A sliding keyboard tray must stay shut on the road, and a user must be able to free it with one finger. The catch sits on the front end of a fixed wooden bearer, which reaches 23 mm in from the case's left side wall, seen from the front. A metal edge profile on that wall stands 1.5 mm in. The tray's front begins 42.5 mm from the wall and lies 2 mm behind the bearer's end. Measured from the deck under the tray, the tray's front spans 5 to 53 mm in height and the desk's underside is at 80. A cover comes to 26 mm in front of the bearer. If the case is stood on end, the tray pushes with 70 N. It should be easy to see, and stay where it is put. 150 a year.

A turn button does this with one moving piece. At 150 a year a mould doesn't pay, so it is printed in red PETG, lying flat so that the bending stress runs along the layers.

It is 18 wide and 16 thick, and reaches 41 mm from its pivot. With the pivot 12.5 mm from the wall and 33 above the deck, it stays about 6 mm under the desk when turned up, and turned across, its tip overlaps the tray by 11 mm. A heel 11 mm behind the pivot then meets the edge profile and stops it level. A fin 4 thick and 9 high gives the finger a hold; at 25 mm in all it still clears the cover.

The pivot hole is 5.2, with a seat 11 wide and 5 deep for a screw head and a wave spring washer, whose friction keeps the button as set. The tray's 70 N at 35.5 mm bends it with 2.5 N m, about 7 MPa across the bore, low for PETG.

CAD program (OpenSCAD, mm):

```openscad
/*
Tray catch. A turn button; its heel meets the edge profile when it lies across the tray.

The origin is the pivot, on the bearer's end. It is drawn turned up, free of the tray: Y is up, Z to the front, X away from the wall.
*/

$fn = 96;

SKIN = 1.5;  // the edge profile stands this far in from the wall
CATCH_X = 12.5;
CATCH_L = 41;
CATCH_W = 18;
CATCH_T = 16;
FIN_T = 4;  // the catch's fin for the finger
FIN_H = 9;
CATCH_BORE = 5;

r = CATCH_W / 2;
heel = CATCH_X - SKIN;
fin_start = CATCH_L / 2 + 3 - (CATCH_L / 2 - 8);
fin_end = CATCH_L - 5;

eps = 0.01;

function unit(v) = v / norm(v);

// Points of an arc about c, from angle a0 to a1
function arc(c, radius, a0, a1, steps = 24) =
    [for (i = [0 : steps]) let (a = a0 + (a1 - a0) * i / steps)
        c + radius * [cos(a), sin(a)]];

// Rounds the outer corner p between a and b, counterclockwise
function fillet(a, p, b, radius) =
    let (
        u = unit(a - p),
        v = unit(b - p),
        half = acos(u * v) / 2,
        c = p + unit(u + v) * radius / sin(half),
        start = atan2(-u[1], -u[0]) - 90
    )
    arc(c, radius, start, start + 180 - 2 * half);

module catch_profile() {
    neck = [0, -r];
    heel_in = [r / 2, -heel];
    heel_out = [r, -heel];
    tip_out = [r - 1, CATCH_L];
    tip_in = [1 - r, CATCH_L];
    side = [-r, 0];

    polygon(concat(
        fillet(neck, heel_in, heel_out, 2),
        fillet(heel_in, heel_out, tip_out, 2),
        fillet(heel_out, tip_out, tip_in, 4),
        fillet(tip_out, tip_in, side, 4),
        arc([0, 0], r, 180, 270)
    ));
}

module catch() {
    difference() {
        linear_extrude(CATCH_T) catch_profile();
        translate([0, 0, -eps])
            cylinder(d = 5.2, h = CATCH_T + 2 * eps);
        translate([0, 0, CATCH_T - CATCH_BORE])
            cylinder(d = 11, h = CATCH_BORE + eps);
    }
}

module fin() {
    translate([r - 1.5 - FIN_T / 2, 0, CATCH_T - eps])
        linear_extrude(FIN_H + eps)
            hull()
                for (y = [fin_start, fin_end])
                    translate([0, y]) circle(d = FIN_T);
}

union() {
    catch();
    fin();
}
```
